- End closure of an underwater electronics housing for 1 MPa. It carries every connection and the electronics tray.
- Tube, from its end face: 125 mm bore for 12 mm, ramp to 122 mm at 16 mm, sealing bore to 36 mm. Six M4 screws enter radially at 6 mm. The tube is 133.35 mm across.
- Outside, a rubber sleeve of 92 mm bore supports the housing. A 4 mm dowel at radius 52.5 mm, straight below the axis, keeps it from turning.
- To fit: two ½-20 UNF sockets with 26 mm plugs, one 7/16-20 UNF socket, a G1/4 depth sensor, an M10 test plug with a 10 × 2 O-ring, and a 24 mm zinc button on M5. Socket threads are 25 mm long.
- Tray: two M4 screws, 77 mm apart, 1 mm above the axis.
- It must come out again without prying. Free circle outside: 138.9 mm.

With every port in one cap, the tray can be wired in the open and the tube slid over it. The cap is turned from 6061, then drilled and tapped.

A 121.94 mm spigot carries two grooves, 2.8 mm deep and 4.8 mm wide. They squeeze a 3.5 mm cord by (3.5 − 2.8) / 3.5 = 20%. The second ring is a reserve.

The ports lie in a 92 mm boss, where the metal is 27 mm thick to take the long socket threads. Round the boss it is 16 mm. Taken as a disc of that thickness, 1.24 × 1 MPa × (61/16)² gives 18 MPa. Ports stand at a radius of 30 mm and at least 60° apart, so a 26 mm plug clears the zinc button by 5 mm. The test plug takes the middle.

The 137 mm flange bears on the tube's end. Screws in its three M4 threads push against that end and draw the cap.

The part in OpenSCAD (millimetres):

```openscad
// Aft cap. It has every port and carries the tray, so that all is wired in the open before the tube slides over it.

$fn = 96;
eps = 0.01;

TUBE_D = 133.35;
SEAL_D = 122;
SEAL_PLAY = 0.06;
MOUTH_D = 125;
MOUTH_L = 12;
MOUTH_PLAY = 0.1;
FLANGE_D = 137;
FLANGE_T = 6;
BOSS_D = 92;
BOSS_H = 11;
PISTON_L = 34;
POCKET_D = 102;
POCKET_DEPTH = 24;
GROOVE_W = 4.8;
GROOVE_DEPTH = 2.8;
GROOVES = [20.5, 28];
CAP_SCREW_Z = 6;
CAP_SCREW_ANGLES = [for (k = [0:5]) 30 + 60 * k];
CAP_THREAD = 7;
JACK_R = (MOUTH_D + TUBE_D) / 4;
JACK_ANGLES = [0, 120, 240];  // three M4 screws in these threads draw the cap
CAP_FACE = FLANGE_T + BOSS_H;
CAP_FLOOR = POCKET_DEPTH - PISTON_L;
CAP_DOWEL_R = 52.5;
CAP_DOWEL_ANGLE = 270;
CAP_DOWEL_IN = 6;
PORT_R = 30;
ARRAY_PORT_ANGLES = [30, 150];
DEPTH_ANGLE = 90;
TOW_PORT_ANGLE = 270;
CAP_ANODE_ANGLE = 330;
ARRAY_SOCKET_D = 12.7;
TOW_SOCKET_D = 11.113;
DEPTH_PORT = 13.157;
VACUUM_PORT = 10;
VACUUM_GROOVE_D = 15.2;
VACUUM_GROOVE = 1.5;
VACUUM_RELIEF_D = 10.5;
VACUUM_RELIEF = 5;
CAP_ANODE_THREAD = 10;
TRAY_DROP = 14;
EAR_X = 38.5;
EAR_HOLE_Z = 15;
PITCH = [[4, 0.7], [5, 0.8]];
DOWEL_D = 4;
DOWEL_PILOT = 3.8;
DOWEL_PRESS = 0.02;
LEAD_IN = 1;

CAP_PILOT_D = MOUTH_D - MOUTH_PLAY;
CAP_PILOT_L = MOUTH_L - 0.5;
TRAY_THREAD = 11;

module polar(radius, angle, z = 0) {
    translate([radius * cos(angle), radius * sin(angle), z]) children();
}

// A place on a round face, its z pointing outward.
module radial(radius, angle, z) {
    rotate([0, 0, angle]) translate([radius, 0, z]) rotate([0, 90, 0]) children();
}

// A hole that runs down z.
module hole(d, depth) {
    translate([0, 0, -depth]) cylinder(d = d, h = depth + eps);
}

module through_hole(d, depth) {
    hole(d, depth + eps);
}

// A blind hole that ends in the drill's point.
module drilled(d, depth) {
    rotate_extrude()
        polygon([[0, eps], [0, -depth - 0.3 * d], [d / 2, -depth], [d / 2, eps]]);
}

function tap_drill_depth(m, depth) = depth + 3 * lookup(m, PITCH);

module tapped(m, depth) {
    hole(m, depth);
    drilled(m - lookup(m, PITCH), tap_drill_depth(m, depth));
}

// Blind, and reamed for a press fit.
module dowel_hole(depth) {
    hole(DOWEL_D - DOWEL_PRESS, depth + 0.3);
    drilled(DOWEL_PILOT, depth + 1);
}

module cap_profile() {
    boss_r = BOSS_D / 2;
    pilot_r = CAP_PILOT_D / 2;
    seal_r = (SEAL_D - SEAL_PLAY) / 2;
    difference() {
        polygon([
            [0, CAP_FLOOR],
            [POCKET_D / 2, CAP_FLOOR],
            [POCKET_D / 2, -PISTON_L],
            [seal_r - LEAD_IN, -PISTON_L],
            [seal_r, -PISTON_L + LEAD_IN],
            [seal_r, -CAP_PILOT_L],
            [pilot_r - LEAD_IN, -CAP_PILOT_L],
            [pilot_r, -CAP_PILOT_L + LEAD_IN],
            [pilot_r, 0],
            [FLANGE_D / 2, 0],
            [FLANGE_D / 2, FLANGE_T],
            [boss_r, FLANGE_T],
            [boss_r, CAP_FACE - LEAD_IN],
            [boss_r - LEAD_IN, CAP_FACE],
            [0, CAP_FACE]
        ]);
        for (z = GROOVES)
            translate([SEAL_D / 2 - GROOVE_DEPTH, -z - GROOVE_W / 2])
                square([GROOVE_DEPTH, GROOVE_W]);
    }
}

// z = 0 lies on the tube's end; z points out of the housing, and y up.
module make_cap() {
    difference() {
        rotate_extrude($fn = 240) cap_profile();
        for (angle = CAP_SCREW_ANGLES)
            radial(CAP_PILOT_D / 2, angle, -CAP_SCREW_Z) tapped(4, CAP_THREAD);
        for (angle = JACK_ANGLES)
            polar(JACK_R, angle, FLANGE_T) through_hole(4, FLANGE_T);
        polar(CAP_DOWEL_R, CAP_DOWEL_ANGLE, FLANGE_T) dowel_hole(CAP_DOWEL_IN);
    }
}

difference() {
    make_cap();

    for (angle = ARRAY_PORT_ANGLES)
        polar(PORT_R, angle, CAP_FACE) through_hole(ARRAY_SOCKET_D, CAP_FACE - CAP_FLOOR);
    polar(PORT_R, TOW_PORT_ANGLE, CAP_FACE) through_hole(TOW_SOCKET_D, CAP_FACE - CAP_FLOOR);
    polar(PORT_R, DEPTH_ANGLE, CAP_FACE) through_hole(DEPTH_PORT, CAP_FACE - CAP_FLOOR);

    translate([0, 0, CAP_FACE]) {
        through_hole(VACUUM_PORT, CAP_FACE - CAP_FLOOR);
        hole(VACUUM_RELIEF_D, VACUUM_RELIEF);
        hole(VACUUM_GROOVE_D, VACUUM_GROOVE);
    }

    for (side = [-1, 1])
        translate([side * EAR_X, EAR_HOLE_Z - TRAY_DROP, CAP_FLOOR])
            rotate([0, 180, 0]) tapped(4, TRAY_THREAD);
    polar(PORT_R, CAP_ANODE_ANGLE, CAP_FACE) tapped(5, CAP_ANODE_THREAD);
}
```
